- Front end of a welding robot's tool head: it holds the bearing on which the tool flange turns.
- Datum: the head's front face, z toward the tool.
- Head: 66 mm across, with a 50 mm bore and six M3 threads on 58 mm.
- A reducer cup, 35.6 mm across, turns inside up to z = 11.
- Crossed roller bearing, 41 mm outside, 8 wide, from z = 12.5 to 20.5.
- A seal ring follows, with its flange at z = 21.5. Its spigot bears on the bearing's outer ring, and the six M3 screws pass through both pieces.
- A gauge's 3 mm pin enters from the side to set the axis to zero, at z = 17.5 and midway between two screws.
- Where the head's bend ends, either way, a polyurethane stop meets the housing's side from z = 5 forward.
- Up to 23 N m of tilting moment; spatter outside; 300 a year.

Bearing seat and spigot must share one axis, or the flange runs out, so the piece is turned from 6061 bar. It continues the head's 66 mm outline, to which the stop is shaped.

A spigot 2 mm long centres it in the head's 50 mm bore. The bore is 38 mm, which clears the turning cup by 1.2 mm and leaves a shoulder for the bearing's outer ring. The seat is 40.985 mm, a light press.

The front face ends at z = 21.3, 0.2 short of the seal ring's flange. The six screws therefore pull the ring on to the bearing and not on to the housing, and the bearing can't shift under the tilting moment. Sealant fills the gap. The 3 mm zero hole sits between two screws, 6 mm deep. Anodising protects the bare surface.

The model, in FreeCAD:

```python
"""Bearing housing. The head's front face, the brief's datum, lies at z = 50 here; z points toward the tool."""

import math
import FreeCAD as App
import Part
from FreeCAD import Vector

SHEET = 1.52
EDGE = 0.3
LEAD = 0.5
SNUG = 0.01
ZERO_PIN, ZERO_DEPTH = 3, 6         # reamed holes for the pins by which each axis is mastered
CLEAR = {3: 3.4, 4: 4.5, 5: 5.5, 6: 6.6, 8: 9}
CUP_14_OD, CUP_14_W, CUP_14_DEPTH = 50, 6, 18.5
HEAD_NOSE = 33
HEAD_END = 50
HOUSING_PCD = 58
J6_SPLINE = 36.5
J6_BEARING = (25, 41, 8)
HOUSING_END = 71.5
RING_NIP = 0.2                      # the housing ends short of the seal ring, whose screws so clamp the bearing's outer ring; liquid gasket fills the seam
DRILL_POINT = 140


def polar(r, degrees):
    return r * math.cos(math.radians(degrees)), r * math.sin(math.radians(degrees))


def ring_of(pcd, n, start=0):
    return [polar(pcd / 2, start + 360 * k / n) for k in range(n)]


def broken(*corners):
    """A lathe profile of (radius, z) points; a third number is that corner's chamfer."""
    points = []
    for k, c in enumerate(corners):
        ends = (corners[k - 1], corners[(k + 1) % len(corners)]) if len(c) > 2 else ()
        points += [tuple(p + (q - p) * c[2] / math.dist(c[:2], end[:2]) for p, q in zip(c[:2], end)) for end in ends] or [c]
    return points


def spun(points):
    """The solid of revolution of (radius, z) points about z."""
    corners = [Vector(r, 0, z) for r, z in points]
    face = Part.Face(Part.makePolygon(corners + corners[:1]))
    return face.revolve(Vector(0, 0, 0), Vector(0, 0, 1), 360)


def in_housing(bearing):
    """The diameter of a bearing's seat, M7."""
    return bearing[1] - (0.01 if bearing[1] < 30 else 0.015)


J6_BEARING_AT = J6_SPLINE + CUP_14_W + CUP_14_DEPTH + SHEET
HOUSING_SCREWS = ring_of(HOUSING_PCD, 6, 30)
BEARING_HOUSING = broken((19, HEAD_END - 2, EDGE), ((CUP_14_OD - SNUG) / 2, HEAD_END - 2, LEAD), ((CUP_14_OD - SNUG) / 2, HEAD_END), (HEAD_NOSE, HEAD_END, EDGE), (HEAD_NOSE, HOUSING_END - RING_NIP, 0.8),
                         (in_housing(J6_BEARING) / 2, HOUSING_END - RING_NIP, LEAD), (in_housing(J6_BEARING) / 2, J6_BEARING_AT), (19, J6_BEARING_AT))


def make_bearing_housing():
    housing = spun(BEARING_HOUSING)

    # clearance holes for the screws, right through the flange
    for x, y in HOUSING_SCREWS:
        housing = housing.cut(Part.makeCylinder(CLEAR[3] / 2, HOUSING_END - HEAD_END + 2, Vector(x, y, HEAD_END - 1)))

    # zero hole, drilled inward from the round face
    r, z, inward = ZERO_PIN / 2, HOUSING_END - 4, Vector(-1, 0, 0)
    hole = Part.makeCylinder(r, ZERO_DEPTH + 1, Vector(HEAD_NOSE + 1, 0, z), inward)
    tip = Part.makeCone(r, 0, r / math.tan(math.radians(DRILL_POINT / 2)), Vector(HEAD_NOSE - ZERO_DEPTH, 0, z), inward)
    return housing.cut(hole.fuse(tip))


result = make_bearing_housing()
Part.show(result)
```
